300 a year are needed of the swinging joint at the bottom of a drone's antenna mast. Heights are from its pivot, with the mast upright.

- Fork below: slot 4.1 mm wide, its floor 3.1 mm below the pivot and its top 5 mm above. Outside it is 10 mm across, and its top corner on the side to which the mast folds is rounded to a 6 mm radius, which lets the neck swing over it. A 2.5 mm dowel is fixed in the fork. The mast folds 90° in the slot's plane.
- Mast rod: 5 mm, with its lower end at 10 mm.
- Locking collar: M8 thread, 10.5 mm long, which sits from 5.5 to 16 mm when locked. It is screwed up 11.5 mm to free the fold, and should then stay on.
- Load: 25 N sideways at the antenna, 162 mm up. The locked collar helps to carry it past the fork.

Thread, socket and axis are turned together, and the tongue is then milled at one end.

The neck is threaded M8 up to 20 mm. With the collar raised by 11.5 mm, 2.2 mm of full thread still holds it, below a 0.8 mm chamfer. The rod is bonded into a socket of 5.1 mm bore, 10 deep.

That leaves only 0.7 mm of metal between socket and thread root, and this settles the material. At the socket's floor the knock gives 25 x 152 = 3,800 N mm, and the thin ring sees about 230 MPa if the collar helps not at all. For 6061 that is too near its 275; 7075 has twice the strength needed.

The tongue is 4 mm thick and 6 wide, with a round end that clears the slot's floor by 0.1 mm. Its flat side comes down on that floor and stops the fold just past 90°. The 2.53 mm hole turns freely on the dowel.

The part in FreeCAD (millimetres):

```python
"""Mast knuckle. Its pivot is the origin; M8 outside."""

import math

import FreeCAD as App
import Part
from FreeCAD import Vector

FINE_EDGE = 0.3
MAST_PIVOT_Z = 12
STEM_OVER = 5
DOWEL_FREE = 2.53
KNUCKLE_D, KNUCKLE_TOP, KNUCKLE_W, KNUCKLE_T, KNUCKLE_GAP = 8, 32, 6, 4, 0.1
ROD_BORE = 5.1
ROD_SOCKET = 10


def drill_point(d):
    return d / 2 / math.tan(math.radians(59))


def blind_hole(d, depth):
    """What a drill takes out, from z = 0 downward."""
    points = [
        Vector(0, 0, 0),
        Vector(0, 0, -depth - drill_point(d)),
        Vector(d / 2, 0, -depth),
        Vector(d / 2, 0, 0),
    ]
    section = Part.Face(Part.makePolygon(points + points[:1]))
    return section.revolve(Vector(0, 0, 0), Vector(0, 0, 1), 360)


def lead_in(d, size=FINE_EDGE):
    """The chamfer at the mouth of a hole that goes down from z = 0."""
    return Part.makeCone(d / 2, d / 2 + size, size, Vector(0, 0, -size))


KNUCKLE_SHOULDER = STEM_OVER + KNUCKLE_GAP
KNUCKLE_L = KNUCKLE_TOP - MAST_PIVOT_Z

body = Part.makeCylinder(KNUCKLE_D / 2, KNUCKLE_L - KNUCKLE_SHOULDER, Vector(0, 0, KNUCKLE_SHOULDER))
top_edges = [e for e in body.Edges if abs(e.CenterOfMass.z - KNUCKLE_L) < 1e-4]
body = body.makeChamfer(0.8, top_edges)

r, y = KNUCKLE_W / 2, -KNUCKLE_T / 2
right, top_right = Vector(r, y, 0), Vector(r, y, KNUCKLE_SHOULDER)
left, top_left = Vector(-r, y, 0), Vector(-r, y, KNUCKLE_SHOULDER)
outline = Part.Wire([
    Part.LineSegment(right, top_right).toShape(),
    Part.LineSegment(top_right, top_left).toShape(),
    Part.LineSegment(top_left, left).toShape(),
    Part.Arc(left, Vector(0, y, -r), right).toShape(),
])
tongue = Part.Face(outline).extrude(Vector(0, KNUCKLE_T, 0))
tongue = tongue.cut(Part.makeCylinder(DOWEL_FREE / 2, KNUCKLE_T, Vector(0, y, 0), Vector(0, 1, 0)))

knuckle = body.fuse(tongue).removeSplitter()
for tool in (blind_hole(ROD_BORE, ROD_SOCKET), lead_in(ROD_BORE)):
    knuckle = knuckle.cut(tool.translated(Vector(0, 0, KNUCKLE_L)))

result = knuckle
Part.show(result)
```
